The worktop of our coating cabinet has a hole of 330 mm diameter, through which a 12 kg spin unit hangs. The 10 mm polypropylene deck needs stiffening to the left and right of that hole. We use two of these pieces in each cabinet, 60 a year.

Take the hole's centre on the deck's underside as datum. Two long ribs already cross the deck in front of and behind the hole; their facing sides are 385 mm apart. This piece fills the space between them, centred 200 mm to the side. There the deck's underside has a mortise for it, 104 mm long, 15.4 mm wide and 3 mm deep, midway between the long ribs. Four thumb screws with 24 mm heads sit 155 mm to the left or right of the centre and 155 mm in front of or behind it, and must stay reachable by hand. The drip tray lies 190 mm below the deck; leave 100 mm of that free for hands and cables.

Worst case is 25 kg set down right above one piece, plus half the spin unit: 305 N. Solvent may drip on it.

A strip on edge gives the most stiffness for its material, and polypropylene can be welded to the deck. I rout it from 15 mm sheet, 385 mm long to fit between the two ribs and 60 mm high. That leaves 130 mm above the tray.

As a beam 385 mm long with 305 N in the middle, the moment is 305 x 385 / 4 = 29,400 N mm. The section modulus is 15 x 60² / 6 = 9,000 mm³, so the stress is 3.3 MPa even if the rib takes all the bending, well below polypropylene's yield of about 30 MPa. Its ends only butt against the long ribs; there the weld along the top hands the load to the deck.

One tongue, 80 mm long at its tip and 3 mm high, stands in the middle of the top edge. It drops into a mortise in the deck and sets the rib's place for welding. The inner face then lies 192.5 mm from the centre, 25 mm clear of the screw heads.

CAD program (CadQuery, mm):

```python
"""Cross rib, drawn lying flat: x runs along it, y points up to the deck, z goes through its thickness.

The origin is the middle of one side face, 30 below the deck's underside.
"""

import cadquery as cq

RIB = 15
TONGUE_L, TONGUE_H, TONGUE_RAMP, OUTLINE_R = 80, 3, 5, 6  # tongues locate the panels in routed mortises for welding
DECK_RIB_OFF, DECK_RIB_H = 200, 60  # a frame of ribs round the spin unit

tip, root = TONGUE_L / 2, TONGUE_L / 2 + TONGUE_RAMP
end, edge = DECK_RIB_OFF - RIB / 2, DECK_RIB_H / 2

result = (
    cq.Workplane("XY")
    .polyline([
        (-end, -edge),
        (end, -edge),
        (end, edge),
        (root, edge),
        (tip, edge + TONGUE_H),
        (-tip, edge + TONGUE_H),
        (-root, edge),
        (-end, edge),
    ])
    .close()
    .extrude(RIB)
    .edges("|Z")
    .edges(cq.selectors.BoxSelector((-root - 1, edge - 1, 0), (root + 1, edge + 1, RIB)))
    .fillet(OUTLINE_R)
)
```
